Connect a thyristor's gate to its tab, at 100,000 modules a year, one wire each. All positions are from the axis of the gate post, which is 0.5 mm in diameter and stands on a delicate chip.

The tab is 0.8 mm thick, centred at x = 1.2. Its fork, 0.8 mm wide and open at the top, lies at y = 38.6. On the way a comb with a 1 mm notch at x = −0.55 holds the wire from y = 34.2 to 35.4. Two power terminals, one of them of another pole, cross underneath, 1.1 mm below the wire's axis as drawn and 0.35 mm closer once soldered, so a sleeve of 0.5 mm bore, 1.1 mm outside and 37 mm length has to cover the run between post and tab.

Pulses stay around 150 mA. Assembly is from above, with the joints soldered by hand iron; the wire must stay on the post meanwhile.

The notch lies 0.55 mm to one side of the post, so a hook of that centre-line radius leads straight into the lane with no extra bend. I use 0.5 mm tinned copper wire, which fits the sleeve.

The hook goes half round the post with 0.05 mm to spare and ends in a 0.8 mm tail. Pinched shut, it stays put while it is soldered.

From there the wire runs straight to y = 38.6. About 38 mm of it is straight, so the 37 mm sleeve covers nearly all, and about 0.2 mm remains between the sleeve and the soldered terminals below. One right-angle turn, again at 0.55 mm radius, lays the end across the fork and 0.4 mm past the tab. The form is flat, so it drops in from above.

The model, in OpenSCAD:

```openscad
// Gate lead 1.

$fn = 96;

TERMINAL_PITCH = 20;
FIRST_TERMINAL_Y = -25;
INNER_TAB_X = 3.3;
FORK_Y = 26.6;
SUBSTRATE_Y = FIRST_TERMINAL_Y + TERMINAL_PITCH;
GATE_OFF = 3.5;
CHIP_X = 1.4;
CHIP_PITCH = 21;
CHIP = [-CHIP_X, SUBSTRATE_Y - CHIP_PITCH / 2];
LEAD_D = 0.5;
LEAD_R = 0.55;
LEAD_TAIL = 0.8;
GATE_LANE = GATE_OFF - CHIP_X - LEAD_R;
eps = 0.005;

// A lead's post, and the corners of its way from there to the fork of its tab.
post = CHIP + [GATE_OFF, GATE_OFF];
way = [
    [GATE_LANE, post.y],
    [GATE_LANE, FORK_Y],
    [INNER_TAB_X + LEAD_TAIL, FORK_Y]
];

// A bend of the wire about the origin, from the angle start on.
module bend(start, angle) {
    rotate([0, 0, start])
        rotate_extrude(angle = angle)
            translate([LEAD_R, 0])
                circle(d = LEAD_D);
}

// A flat wire form that hooks half round its post, which stands at the origin.
module lead(post, way) {
    line = [for (corner = way) corner - post];
    turn = line[1] + [LEAD_R, -LEAD_R];  // centre of the bend at the fork

    // tail and hook
    translate([-line[0].x, -eps, 0])
        rotate([-90, 0, 0])
            cylinder(d = LEAD_D, h = LEAD_TAIL + eps);
    bend(180, 180);

    // along the lane
    translate([line[0].x, -eps, 0])
        rotate([-90, 0, 0])
            cylinder(d = LEAD_D, h = turn.y + 2 * eps);

    // round the corner and on to the fork
    translate(turn)
        bend(90, 90);
    translate([turn.x - eps, line[2].y, 0])
        rotate([0, 90, 0])
            cylinder(d = LEAD_D, h = line[2].x - turn.x + eps);
}

lead(post, way);
```
